This is the left longeron of a spraying drone's frame. It joins the front and rear crossmembers and carries equipment between them. Datum: the beam's middle, X forward and level, Z plumb. The centreline falls 12.5° toward the front.

- Ends at X ±244, cut plumb. A bonded spigot 35.85 wide, 67.7 deep and 16 long enters each.
- Behind the inner wall lie the crossmembers' M8 threads, at X ±175 and ±233, 22 above and below the centreline.
- Power leads enter through the inner wall at X ±204, in 25 mm grommets.
- M5 screws, reachable only from outside: inner wall X 137 and 157, Z -34; top X 37 and 90 (2 inboard of centre), and X 195 and 214 (4 outboard); outer wall, pairs 36 apart, one screw above the other, centred on the centreline at X 94.5 and -91.5, their tops leaning back 9.4° and 4.6° from plumb.
- Bending up to 430 N m; spray and daily washing.
- 500 a year.

The spigots ask for a hollow of 36 by 68 mm, and a closed box also resists twist and shelters the leads. I take 6061-T6 box with a 2 mm wall, 40 by 72 mm outside, sawn at 12.5° and drilled.

With a 7 mm hole in the top wall the section modulus is about 7,600 mm³, so 430 N m gives 57 MPa. That leaves a good margin in this alloy.

The M8 screws pass through 8.2 mm holes in the inner wall alone, into the threads behind it, so the outer wall needs no access holes. A 2 mm wall is too thin to tap for M5. Each of those ten places has a 7 mm hole for a rivet nut, with a recess 0.5 mm deep that sinks its thin head flush.

The bonded spigot dams the low front end. A 5 mm drain in the bottom wall, 6 mm behind it, lets wash water out.

The part in FreeCAD (millimetres):

```python
"""Side beam left. Origin at the beam's middle, but X runs along the sloping centreline: turn the part 12.5° about Y, front end down, to bring it into the brief's axes."""

import math
import FreeCAD as App
import Part
from FreeCAD import Vector

FRONT = dict(way=1, pin=(360, 238, 496), azimuth=52.5, rise=3.5, roll=-9, fold=125, beam_end=267, clip_x=130)
REAR = dict(way=-1, pin=(-312, 237, 624), azimuth=130, rise=-4.5, roll=2, fold=134, beam_end=-221, clip_x=-74)
ENDS = (FRONT, REAR)
BEAM_SLOPE, BEAM_Z, BEAM_Y = 12.5, 557, 186
BEAM_W, BEAM_H, BEAM_WALL = 40, 72, 2
PX = Vector(1, 0, 0)
PY = Vector(0, 1, 0)
PZ = Vector(0, 0, 1)
BOTH = (1, -1)


def sin(angle):
    return math.sin(math.radians(angle))


def cos(angle):
    return math.cos(math.radians(angle))


def tan(angle):
    return math.tan(math.radians(angle))


def drill(at, along, d, depth):
    """What a drill takes away, starting 1 mm above the surface."""
    return Part.makeCylinder(d / 2, depth + 1, at - along, along)


def beam_z(x):
    return BEAM_Z - x * tan(BEAM_SLOPE)


def hand(end, side):
    """1 where the hinge pin stands on the arm's +y side."""
    return end["way"] * side


def hinge_frame(end, side):
    """On the tube's axis at the hinge pin, x outward."""
    x, y, z = end["pin"]
    rotation = (App.Rotation(PZ, side * end["azimuth"])
                * App.Rotation(PY, -end["rise"])
                * App.Rotation(PX, hand(end, side) * end["roll"]))
    return App.Placement(Vector(x, side * y, z), rotation)


PIN_Y = 38
TONGUE_L = 78
TONGUE_ROW = 22
TONGUE_HOLE = 8.2
TONGUE_COLUMNS = (11, TONGUE_L - 9)
BOX_SPIGOT_L = 16


def tongue_screws(end):
    """(x, z) of the four screws, class 10.9 at 20 N m, whose friction passes an arm's moment to the beam."""
    columns = [end["beam_end"] - end["way"] * back for back in TONGUE_COLUMNS]
    return [(x, beam_z(x) + up * TONGUE_ROW) for x in columns for up in BOTH]


def port_x(end):
    """The cables enter the beam amid those screws, where the moment strains its wall least."""
    return end["beam_end"] - end["way"] * sum(TONGUE_COLUMNS) / 2


CHANNEL_SCREWS = (-18, 18)


def clip_frame(end, side):
    """The foot on the beam of the clip that takes this arm when it is folded, and the clip's upward direction."""
    pin = Vector(0, hand(end, side) * PIN_Y, 0)
    fold = App.Placement(Vector(0, 0, 0), App.Rotation(PZ, hand(end, side) * end["fold"]))
    folded = hinge_frame(end, side) * App.Placement(pin, App.Rotation()) * fold * App.Placement(-pin, App.Rotation())
    along = folded.Rotation.multVec(PX)
    centre = folded.Base + along * ((end["clip_x"] - folded.Base.x) / along.x)
    sign = (1 if along.x > 0 else -1) * -end["way"]
    up = Vector(-along.z * sign, 0, along.x * sign).normalize()
    reach = (centre.z - beam_z(centre.x)) / (up.z + up.x * tan(BEAM_SLOPE))
    foot = centre - up * reach
    return Vector(foot.x, side * (BEAM_Y + BEAM_W / 2), foot.z), up


CELL_X = 88
CELL_Y = 184
SEAT_TOP = 592
SEAT_RISE = SEAT_TOP - beam_z(CELL_X) - BEAM_H / 2 / cos(BEAM_SLOPE)
SEAT_NORMAL = Vector(sin(BEAM_SLOPE), 0, cos(BEAM_SLOPE))
SEAT_SCREWS = [Vector(x, 0, -SEAT_RISE - x * tan(BEAM_SLOPE)) for x in (-28, 25)]
BATTERY_X = (152, 303)
CRADLE_X = 170
CRADLE_SCREW_Z = 518
CRADLE_SCREWS = (-10, 10)
GUIDE_X = sum(BATTERY_X) / 2
GUIDE_FLOOR = beam_z(GUIDE_X) + BEAM_H / 2 / cos(BEAM_SLOPE)
GUIDE_FRAME = App.Placement(Vector(GUIDE_X, 0, GUIDE_FLOOR), App.Rotation(PY, BEAM_SLOPE))
GUIDE_SCREWS = [(x, BEAM_Y + 4) for x in (-10, 10)]
BEAM_X = (FRONT["beam_end"] + REAR["beam_end"]) / 2
BEAM_L = (FRONT["beam_end"] - REAR["beam_end"]) / cos(BEAM_SLOPE)
BEAM_PORTS = [(x, beam_z(x)) for x in map(port_x, (REAR, FRONT))]
BEAM_PORT_D, BEAM_NUT_D, BEAM_NUT_HEAD = 25, 7, (8, 0.5)
BEAM_DRAIN_D, BEAM_DRAIN_X = 5, FRONT["beam_end"] - BOX_SPIGOT_L - 6  # the spigot seals the low end, so the bottom wall has a drain behind it


def beam_frame(side):
    return App.Placement(Vector(BEAM_X, side * BEAM_Y, beam_z(BEAM_X)), App.Rotation(PY, BEAM_SLOPE))


def beam_nuts(side):
    """The rivet nuts for cradle, battery guide, clips and cell seat, each with its direction out of the beam."""
    out = Vector(0, side, 0)
    nuts = [(Vector(CRADLE_X + x, side * (BEAM_Y - BEAM_W / 2), CRADLE_SCREW_Z), -out) for x in CRADLE_SCREWS]
    for end in ENDS:
        foot, up = clip_frame(end, side)
        nuts += [(foot + up * z, out) for z in CHANNEL_SCREWS]
    nuts += [(Vector(CELL_X, side * CELL_Y, SEAT_TOP) + at, SEAT_NORMAL) for at in SEAT_SCREWS]
    nuts += [(GUIDE_FRAME.multVec(Vector(x, side * y, 0)), SEAT_NORMAL) for x, y in GUIDE_SCREWS]
    return nuts


def beam_holes(side):
    inverse, inner, out = beam_frame(side).inverse(), side * (BEAM_Y - BEAM_W / 2), Vector(0, side, 0)
    holes = [drill(inverse.multVec(Vector(x, inner, z)), out, TONGUE_HOLE, BEAM_WALL + 1)
             for end in ENDS for x, z in tongue_screws(end)]
    holes += [drill(inverse.multVec(Vector(x, inner, z)), out, BEAM_PORT_D, BEAM_WALL + 1) for x, z in BEAM_PORTS]
    drain = Vector(BEAM_DRAIN_X, side * BEAM_Y, beam_z(BEAM_DRAIN_X) - BEAM_H / 2 / cos(BEAM_SLOPE))
    holes.append(drill(inverse.multVec(drain), PZ, BEAM_DRAIN_D, BEAM_WALL + 1))
    for nut, outward in beam_nuts(side):
        at, along = inverse.multVec(nut), inverse.Rotation.multVec(-outward)
        holes.append(drill(at, along, BEAM_NUT_D, BEAM_WALL + 1))
        holes.append(drill(at, along, BEAM_NUT_HEAD[0] + 0.2, BEAM_NUT_HEAD[1]))
    return holes


side = 1

# Rectangular tube, longer than the beam
tube = Part.makeBox(2 * BEAM_L, BEAM_W, BEAM_H, Vector(-BEAM_L, -BEAM_W / 2, -BEAM_H / 2))
tube = tube.makeFillet(BEAM_WALL, [e for e in tube.Edges if e.Length > BEAM_L])
inner_w, inner_h = BEAM_W - 2 * BEAM_WALL, BEAM_H - 2 * BEAM_WALL
tube = tube.cut(Part.makeBox(2 * BEAM_L + 2, inner_w, inner_h, Vector(-BEAM_L - 1, -inner_w / 2, -inner_h / 2)))

# Both ends are cut upright in the brief's axes
skew = BEAM_H * tan(BEAM_SLOPE)
ends = Part.makePolygon([
    Vector(-BEAM_L / 2 + skew, -BEAM_W, -BEAM_H),
    Vector(BEAM_L / 2 + skew, -BEAM_W, -BEAM_H),
    Vector(BEAM_L / 2 - skew, -BEAM_W, BEAM_H),
    Vector(-BEAM_L / 2 - skew, -BEAM_W, BEAM_H),
    Vector(-BEAM_L / 2 + skew, -BEAM_W, -BEAM_H),
])
beam = tube.common(Part.Face(ends).extrude(Vector(0, 2 * BEAM_W, 0)))

result = beam.cut(beam_holes(side))
Part.show(result)
```
